Design the outer length of a drone's right wing, from x = 760 to 1,130. Origin: main spar's axis at the aircraft's middle; x right, y forward, z up.

The section is 12% thick with 2% camber at 40% of the chord, and is set 2.5° nose up with its mean line through the main tube's axis. Chord runs from 208 to 185 and the nose from y = 52.6 to 39.3. Both ends are glued to neighbours of the same section. Carbon tubes of 15.9 (y = 0, z = 0) and 7.9 (y = -80, z = -3.6) run through and take the bending; they are fixed further inboard, and the shell must slide on them as temperature changes.

An aileron hinges on a 2 mm wire at y = -118, z = -6.6. Its nose radius goes from 5.3 to 4.2, and it has notches for supports 6 wide at x = 835 and 1,000, with bushes of 3.5 outside.

The servo (x 774 to 809, y -61 to -31, 10 thick, centred at z = -6.6) has screw lugs at x = 800, y = -26.5 and -65.5. Its arm swings at x = 812 and pulls with up to 56 N on a horn, 2 thick, that hangs from the aileron in the same plane. It must be reachable from below, under a 60 × 50 × 1 cover centred at x = 795, y = -46, with screws at x = 768.5 and 821.5. The servo's lead comes through an opening in the inboard neighbour, 18 × 12, centred at y = -55, z = -2.3.

Air load is about 90 N at 4 g. 40 a year.

Since the tubes take the bending, this piece only has to hold its shape, carry 90 N of air load to them and support the aileron and servo. I print it in PA12 with a 0.8 mm skin, 2 mm end ribs and three 1.2 mm ribs between.

The tube holes are 16.3 and 8.3 mm, 0.4 over the tubes, so the shell can slide. Thin strips along the main tube stiffen the skin above and below it.

The rear edge is hollowed to the aileron's nose plus 0.6 mm. Two lugs, 6 wide, stand in the hollow at x = 835 and 1,000, with 3.9 mm seats for bonded bushes.

The servo sits in a boxed bay open below, with pilot holes for its two lug screws and a recessed ledge for the cover, with two more for the cover's screws. A slot at x = 812 frees the linkage, and a passage leads inboard for the servo's lead. Openings through the outer ribs let the powder out.

CAD program (CadQuery, mm):

```python
"""Right outer wing panel."""

import math
import cadquery as cq

SPAN = 2500
GLUE = 0.4  # bond line, or the shell's room to slide on its tubes, on a diameter
GAP = 0.3  # room round what drops into a printed piece
TAPPING_LENGTH = 6.5
TAPPING_PILOT = 1.7
ROOT_CHORD, TAPER = 255, 0.062
ROOT_NOSE, SWEEP = 80, 0.036
WING_THICK, WING_CAMBER, INCIDENCE = 0.12, 0.02, 2.5
SKIN, RIB, END_RIB, TRAILING_EDGE = 0.8, 1.2, 2, 1.2
PANEL_JOINT = 760  # panel and aileron are bonded from two lengths that fit the printer
TIP_ROOT = SPAN / 2 - 120
OUTER_RIBS = (835, 935, 1035)
SPARS = [(0, 0, 16), (-80, -3.6, 8)]  # y, z, the bore that takes the panel's tube
SLIDE = 0.1
SERVO_LANE = (-55, -2.3)
AILERON_Y, AILERON_Z = -118, -6.6
AILERON_LUGS, AILERON_HORN_X, AILERON_ROD = (835, 1000), 812, 80
COVE_GAP = 0.6
COVE_LIP = 3.5
LUG_WIDTH = 6
LUG_R = 3.1
HINGE_BUSH_D = 3.5
WIRE_D = 2
SERVO_X, SERVO_Y, SERVO_THICK = (-38, -3), (-23, 7), 10  # a wing servo of 30 x 10 x 35
SERVO_LUGS, SERVO_LUG_THICK = [(-12, 11.5), (-12, -27.5)], 1.6
COVER_SIZE, COVER_MIDDLE, COVER_Z, COVER_THICK, COVER_SCREW_X = (60, 50), (-17, -8), -5.9, 1, 26.5

AILERON_HINGE = (0, AILERON_Y, AILERON_Z)
AILERON_LINKAGE = (AILERON_HORN_X, AILERON_Y + AILERON_ROD, AILERON_Z)
COVER_SCREWS = [(COVER_MIDDLE[0] + side * COVER_SCREW_X, COVER_MIDDLE[1]) for side in (1, -1)]


def block(x0, x1, y0, y1, z0, z1):
    return cq.Workplane(origin=(x0, y0, z0)).box(x1 - x0, y1 - y0, z1 - z0, centered=False)


def centred(size, at, grow=0):
    return cq.Workplane(origin=at).box(*(s + 2 * grow for s in size))


def spanwise(d, x0, x1, y=0, z=0):
    return cq.Workplane("YZ", origin=(x0, y, z)).circle(d / 2).extrude(x1 - x0)


def bays(start, ribs, end):
    """The rooms between the end ribs and the ribs of a printed section."""
    edges = [start + END_RIB, *(x + way * RIB / 2 for x in ribs for way in (-1, 1)), end - END_RIB]
    return list(zip(edges[::2], edges[1::2]))


def half_thickness(u, chord):
    """NACA four-digit thickness at u behind the nose, with a blunt trailing edge."""
    f = u / chord
    return 5 * WING_THICK * chord * (0.2969 * math.sqrt(f) - 0.126 * f - 0.3516 * f ** 2 + 0.2843 * f ** 3 - 0.1036 * f ** 4) + f * TRAILING_EDGE / 2


def camber(u, chord):
    f = u / chord
    return WING_CAMBER * chord * (1 - ((f - 0.4) / (0.4 if f < 0.4 else 0.6)) ** 2)


def wing_nose(x):
    return ROOT_NOSE - SWEEP * x


def wing_chord(x):
    return ROOT_CHORD - TAPER * x


def wing_middle(x, y):
    """Height of the wing's mean line."""
    return camber(wing_nose(x) - y, wing_chord(x)) - camber(wing_nose(x), wing_chord(x)) + y * math.tan(math.radians(INCIDENCE))


def wing_half(x, y):
    return half_thickness(wing_nose(x) - y, wing_chord(x))


def wing_section(x, inset=0, back=None):
    """The outline of the wing at x; inset and back give the room inside the skin."""
    nose, chord = wing_nose(x), wing_chord(x)
    length = chord if back is None else nose - back
    top, bottom = [], []
    for k in range(1, 15):
        u = length * (1 - math.cos(k * math.pi / 28))
        t = half_thickness(u, chord)
        lean = math.atan((t - half_thickness(0.99 * u, chord)) / (0.01 * u))
        u, t = max(u + inset * math.sin(lean) * (k < 14), inset + u / 2), max(t - inset * math.cos(lean), t / 3)
        middle = wing_middle(x, nose - u)
        top.append(cq.Vector(x, nose - u, middle + t))
        bottom.append(cq.Vector(x, nose - u, middle - t))
    front = cq.Vector(x, nose - inset, wing_middle(x, nose - inset))
    curve = cq.Edge.makeSpline([*top[::-1], front, *bottom], parameters=list(range(29)))
    return cq.Wire.assembleEdges([curve, cq.Edge.makeLine(bottom[-1], top[-1])])


def wing_body(x0, x1, inset=0, back=None):
    return cq.Workplane(obj=cq.Solid.makeLoft([wing_section(x, inset, back) for x in (x0, x1)], True))


def cove(x0, x1):
    """The room that a control surface swings in."""
    circles = [cq.Wire.makeCircle(wing_half(x, AILERON_Y) + COVE_GAP, cq.Vector(x, 0, 0), cq.Vector(1, 0, 0)) for x in (x0, x1)]
    return cq.Workplane(obj=cq.Solid.makeLoft(circles)).union(block(x0, x1, -70, COVE_LIP, -20, 20))


def hinge_lug(x):
    """A lug with the seat of its bush."""
    return (
        cq.Workplane("YZ", origin=(x - LUG_WIDTH / 2, 0, 0))
        .moveTo(10, LUG_R)
        .lineTo(0, LUG_R)
        .threePointArc((-LUG_R, 0), (0, -LUG_R))
        .lineTo(10, -LUG_R)
        .close()
        .moveTo(0, 0)
        .circle((HINGE_BUSH_D + GLUE) / 2)
        .extrude(LUG_WIDTH)
    )


def servo_frame():
    return centred((COVER_SIZE[0] + 4, COVER_SIZE[1] + 4, 11), (*COVER_MIDDLE, -3.3)).union(
        centred((10, COVER_SIZE[1] + 4, 12), (SERVO_LUGS[0][0], COVER_MIDDLE[1], 1.4))
    )


def screw_holes(points, z):
    return cq.Workplane(origin=(0, 0, z)).pushPoints(points).circle(TAPPING_PILOT / 2).extrude(TAPPING_LENGTH + 0.6)


def servo_bay(rod):
    """What is cut for the servo, its lugs, its cover, their screws and the swing of the horn."""
    ledge = COVER_Z + COVER_THICK / 2
    return [
        centred((*COVER_SIZE, 6), (*COVER_MIDDLE, ledge - 3 - GAP), GAP),
        centred((COVER_SIZE[0] - 14, COVER_SIZE[1] - 2, 8), (*COVER_MIDDLE, SERVO_LUG_THICK / 2 - 4)),
        block(SERVO_X[0] - 2, 6, SERVO_Y[0] - GAP, SERVO_Y[1] + GAP, -5, SERVO_THICK / 2 + GAP),
        block(SERVO_X[0] - 14, SERVO_X[0], -20, -12, -2.5, 3),
        block(-2, 2, -rod, 10 - rod, -10, -1),
        screw_holes(SERVO_LUGS, -SERVO_LUG_THICK / 2),
        screw_holes(COVER_SCREWS, COVER_Z - COVER_THICK / 2),
    ]


def panel_lane(x0, x1):
    """An opening with round ends through the ribs."""
    return cq.Workplane("YZ", origin=(x0, SERVO_LANE[0] + 10, SERVO_LANE[1])).slot2D(44, 11).extrude(x1 - x0)


def spar_webs(y, z, bore):
    """Strips under both skins that lie along a spar."""
    edge = bore / 2 + GLUE
    return [block(0, SPAN, y - RIB / 2, y + RIB / 2, z0, z1) for z0, z1 in ((z + edge, 30), (-30, z - edge))]


def make_right_outer_wing_panel():
    panel = wing_body(PANEL_JOINT, TIP_ROOT)

    solid = [*spar_webs(*SPARS[0]), servo_frame().translate(AILERON_LINKAGE)]
    for a, b in bays(PANEL_JOINT, OUTER_RIBS, TIP_ROOT):
        room = wing_body(a, b, SKIN, AILERON_Y + 8)
        for piece in solid:
            room = room.cut(piece)
        panel = panel.cut(room)

    panel = panel.cut(cove(PANEL_JOINT - 1, TIP_ROOT + 1).translate(AILERON_HINGE))
    for x in AILERON_LUGS:
        panel = panel.union(hinge_lug(x).translate(AILERON_HINGE))
    panel = panel.cut(spanwise(WIRE_D + GLUE, PANEL_JOINT, TIP_ROOT, AILERON_Y, AILERON_Z))

    for tool in servo_bay(AILERON_ROD):
        panel = panel.cut(tool.translate(AILERON_LINKAGE))

    for y, z, bore in SPARS:
        panel = panel.cut(spanwise(bore - SLIDE + GLUE, PANEL_JOINT - 1, TIP_ROOT + 1, y, z))
    return panel.cut(panel_lane(OUTER_RIBS[0] - 2, TIP_ROOT + 1))


result = make_right_outer_wing_panel()
```
